Our robot's rear axle tubes bolt to the gearbox, one on each side. I need the piece between, welded to the tube; 600 a year.

Distances are outward from the gearbox face. The gearbox offers a 50 mm bore, four M8 threads on a 74 mm circle and a 92 mm boss. A bearing ring lies 2.7 mm inside the face and must not be touched. The steel tube is 44 mm outside and 34 mm inside, and starts 12 mm out. A wheel bearing at its far end must run true with the gearbox.

A 20 mm shaft passes through and needs a 20 × 32 × 7 lip seal to keep the grease in. The M8 cap screws have heads 13 mm wide and 8 mm high, and are tightened from outside. Bumps bend the joint with up to 270 N m.

Truth between gearbox and wheel bearing comes first, and welding spoils it. So the flange is turned from S235, which welds to the tube without preheating, and its face, spigot and seal bore are cut true to the tube afterwards.

The spigot is 49.96 mm across and only 2 mm long, so it stays 0.7 mm off the bearing ring. The 32 mm seal bore starts in the spigot and runs 7 mm deep. Beyond it a 27 mm bore clears the shaft.

The 90 mm disc is 10 mm thick. At 270 N m, tilting about its rim, the two far screws pull with about 1.8 kN each, well within an M8's clamp.

A 52 mm collar rises from the disc to 20 mm and takes the tube in a socket 44.2 mm wide and 8 mm deep. That puts the weld above the screw heads, which end at 18 mm.

The model, in CadQuery:

```python
"""Axle flange. Origin: the case's face. Its spigot centres it in the case, and its bore holds the lip seal."""

import cadquery as cq

CLEAR = {3: 3.4, 4: 4.5, 5: 5.5, 6: 6.6, 8: 9, 10: 11}  # clearance holes
EASY = 0.04
CASE_H = 62
AXLE_BOSS_R = 46
FLANGE_T = 10
FLANGE_PCD = 74
FLANGE_SOCKET = 8
FLANGE_PILOT = 50
SEAL = (20, 32, 7)
AXLE_TUBE_D = 44

FLANGE_SPIGOT, AXLE_TUBE_Y = -2, CASE_H + FLANGE_T + 2

pilot, floor, seal = (FLANGE_PILOT - EASY) / 2, AXLE_TUBE_Y - CASE_H, FLANGE_SPIGOT + SEAL[2]
rim, socket, top = AXLE_BOSS_R - 1, AXLE_TUBE_D / 2 + 0.1, floor + FLANGE_SOCKET

# Half section of (radius, z), with its chamfers
profile = [
    (pilot - 0.5, FLANGE_SPIGOT),
    (pilot, FLANGE_SPIGOT + 0.5),
    (pilot, 0),
    (rim - 0.5, 0),
    (rim, 0.5),
    (rim, FLANGE_T - 1),
    (rim - 1, FLANGE_T),
    (26, FLANGE_T),
    (26, top),
    (socket + 0.5, top),
    (socket, top - 0.5),
    (socket, floor),
    (13.5, floor),
    (13.5, seal),
    (SEAL[1] / 2, seal),
    (SEAL[1] / 2, FLANGE_SPIGOT + 0.5),
    (SEAL[1] / 2 + 0.5, FLANGE_SPIGOT),
]

flange = (
    cq.Workplane("XZ")
    .polyline(profile)
    .close()
    .revolve(360, (0, 0, 0), (0, 1, 0))
    .copyWorkplane(cq.Workplane("XY", origin=(0, 0, FLANGE_T)))
    .polarArray(FLANGE_PCD / 2, 45, 360, 4)
    .hole(CLEAR[8], FLANGE_T)
)

result = flange
```
